A swinging arm turns on a vertical pin between two 10 mm plates, and this piece holds the upper plate 229 mm above the lower. With the pin as origin, both plates have a straight back edge at x = 74 mm, running from y = -75 to 75. Along y = -75 the lower plate runs on to x = -115, the upper one to x = -40. The arm is 40 mm wide and 60 mm high, centred 123 mm above the lower plate, and swings from 100° to 160°, counted from x. Its overhung weight pushes the upper plate sideways with about 220 N. Stretch film passes in front, beyond y = -75, and must not catch on a crank and rod end that move within 65 mm of the pin, up to 42 mm high. 120 are needed a year.

The arm needs one open side, so I wrap the other three with a channel: 150 mm wide, 229 mm high, its back at x = 74. The flanges end at x = 10. At 100° the arm's flank comes to about x = 8 there, which leaves nearly 2 mm.

It is laser-cut and folded from 6 mm S235 and welded to both plates. The load is small: 220 N x 229 mm is only 50 N m at the foot.

The front flange runs on as a low apron to x = -105. It is 40 mm high at its tip and rises to 90 mm at its root, so the film slides past a smooth face and not past the crank. Being part of the same blank, it needs no joint that could snag the film.

The model, in FreeCAD:

```python
"""Upright. A channel behind the pivot; its front flange runs on as an apron before the crank and rod end."""

import FreeCAD as App
import Part
from FreeCAD import Vector

UP = Vector(0, 0, 1)
BACK = Vector(0, 1, 0)
UPRIGHT_BACK, UPRIGHT_HALF, UPRIGHT_EDGE, UPRIGHT_H, UPRIGHT_T, APRON = 74, 75, 10, 229, 6, (-115, 40, 75)  # APRON: the lower plate's end, 10 beyond the apron's tip; the tip's height; the height 15 short of the root, where it is 15 higher. The film passes before it


def outline(points):
    """A face through the points."""
    return Part.Face(Part.makePolygon([*points, points[0]]))


def bend_radius(t):
    return t if t < 6 else 8


def round_bends(sheet, x, radius):
    """The sheet with its upright edges at x rounded."""
    edges = [
        e for e in sheet.Edges
        if e.BoundBox.ZLength > UPRIGHT_H - 0.01 and abs(e.CenterOfMass.x - x) < 0.01
    ]
    return sheet.makeFillet(radius, edges)


(end, low, high), half, edge = APRON, UPRIGHT_HALF, UPRIGHT_EDGE
inner_back, inner_half = UPRIGHT_BACK - UPRIGHT_T, half - UPRIGHT_T

channel = outline([
    Vector(edge, -half, 0),
    Vector(UPRIGHT_BACK, -half, 0),
    Vector(UPRIGHT_BACK, half, 0),
    Vector(edge, half, 0),
    Vector(edge, inner_half, 0),
    Vector(inner_back, inner_half, 0),
    Vector(inner_back, -inner_half, 0),
    Vector(edge, -inner_half, 0),
]).extrude(UP * UPRIGHT_H)
channel = round_bends(channel, UPRIGHT_BACK, bend_radius(UPRIGHT_T) + UPRIGHT_T)
channel = round_bends(channel, inner_back, bend_radius(UPRIGHT_T))

apron = outline([
    Vector(end + 10, -half, 0),
    Vector(edge, -half, 0),
    Vector(edge, -half, high + 15),
    Vector(edge - 15, -half, high),
    Vector(end + 30, -half, low + 15),
    Vector(end + 10, -half, low),
]).extrude(BACK * UPRIGHT_T)

result = channel.fuse(apron).removeSplitter()
Part.show(result)
```
